The outer shell of a locker door on an indoor robot, at the top left of six.

Sideways sizes are from the cabinet's middle, heights from the ground.
- The cabinet's opening ends 283.5 to the left and at 1,070 above. Its upper left corner has a radius of 46. The next door below begins at a seam at 887; the door to the right begins at the middle.
- Narrow, even gaps are wanted, about 3 at most along the straight edges.
- Hinge pins stand at 288.5 left, 12 behind the door's front face; the door swings 105 degrees. The hinge necks need the space behind its left edge.
- A flat inner panel, 2.3 thick, carries hinges and latch. It is joined inside the shell, its back 17.5 behind the front face.
- Hands and parcels knock it all day. White, and safe to touch.
- 300 a year.

The shell has to look flat and feel stiff, while the inner panel carries the hardware. A shallow pan of 1.5 mm aluminium does that: laser cut, with flanges 17.5 deep at the top, the bottom and the latch side. Once the panel is welded in, the two stiffen each other like a box.

The hinge side stays open, because a flange there would stand in the necks' way. The upper left corner has a 42 mm radius to follow the opening. A flange can't be bent round it, so the top one stops where the curve begins.

The face spans 1.25 to 280.5 from the middle and 888.25 to 1,067.75 in height. That gives gaps of 2.5, and 3 on the hinge side. Where the top and bottom flanges stop short of the left edge, the flat face runs on to these same heights, and the 42 mm curve starts from the upper one. A face that ended at the bend line would stop 3.1 too soon there: a step would show at each flange's end, and the gap at the top of the curve would be 5.6. A slit 0.5 wide and 3.5 deep beside each flange's end keeps the bend free. The cut edges are in reach of fingers and the pan is too large and limp for tumbling, so a cutter breaks them before the white powder coat.

The model, in FreeCAD:

```python
"""Top left door."""

import math

import FreeCAD as App
import Part
from FreeCAD import Vector

LINER = 1.52
BEND_RADIUS = {LINER: 1.6}
CABINET_Y = 220
DOOR_X = 280.5
DOOR_T = 17.5
DOOR_GAP = 2.5
DOOR_CORNER = 42
SLIT_W = 0.5
SLIT_DEPTH = 3.5  # from the face's edge to just past the bend
DOOR_FACE = CABINET_Y + 1.5  # proud of the formed bezel, so that a door swings 1.5 clear of its lip
SEAMS = (437, 680, 887, 1069)
UP = Vector(0, 0, 1)
DOWN = Vector(0, 0, -1)
FORE = Vector(-1, 0, 0)
FAR = Vector(0, 1, 0)


def setback(t):
    return BEND_RADIUS[t] + t


def flange(start, end, out, up, height, t):
    """Bends a flange out and up from the edge start-end of a sheet's outer face; height counts from that face."""
    start, end = Vector(*start), Vector(*end)
    r, s = BEND_RADIUS[t], setback(t)

    def at(a, b):
        return start + out * a + up * b

    def bend(radius):
        c = radius * math.sqrt(0.5)
        return Part.Arc(at(0, s - radius), at(c, s - c), at(radius, s)).toShape()

    outer_leg = Part.makePolygon([at(s, s), at(s, height), at(r, height), at(r, s)])
    inner_leg = Part.makePolygon([at(0, t), at(-1, t), at(-1, 0), at(0, 0)])
    section = Part.Wire([bend(s)] + outer_leg.Edges + [bend(r)] + inner_leg.Edges)
    return Part.Face(section).extrude(end - start)


def door_edges(row):
    return SEAMS[row] + DOOR_GAP / 2, SEAMS[row + 1] - DOOR_GAP / 2


def door_pan(row):
    """A right door about the height of its middle, flanged at top, bottom and latch side; its top outer corner is round."""
    low, high = door_edges(row)
    edge = (high - low) / 2
    z, x, y = edge - setback(LINER), DOOR_GAP / 2 + setback(LINER), -DOOR_FACE
    corner = DOOR_CORNER
    low_end, top_end, root = DOOR_X - 6, DOOR_X - max(6, corner + 1), edge - SLIT_DEPTH
    # past each flange's end and its slit, the flat face runs on to the door's full height
    face = [(DOOR_X - corner, edge), (top_end + SLIT_W, edge), (top_end + SLIT_W, root), (top_end, root),
            (top_end, z), (x, z), (x, -z), (low_end, -z), (low_end, -root), (low_end + SLIT_W, -root),
            (low_end + SLIT_W, -edge), (DOOR_X, -edge), (DOOR_X, edge - corner)]
    points = [Vector(px, y, pz) for px, pz in face]
    inset = corner * (1 - math.sqrt(0.5))
    arc = Part.Arc(points[-1], Vector(DOOR_X - inset, y, edge - inset), points[0])
    outline = Part.Wire(Part.makePolygon(points).Edges + [arc.toShape()])
    sheet = Part.Face(outline).extrude(FAR * LINER)
    return sheet.multiFuse([
        flange((x, y, 0.5 - z), (x, y, z - 0.5), FORE, FAR, DOOR_T, LINER),
        flange((x + 0.5, y, -z), (low_end, y, -z), DOWN, FAR, DOOR_T, LINER),
        flange((x + 0.5, y, z), (top_end, y, z), UP, FAR, DOOR_T, LINER),
    ]).removeSplitter()


pan = door_pan(2).mirror(Vector(0, 0, 0), Vector(1, 0, 0))

result = pan
Part.show(result)
```
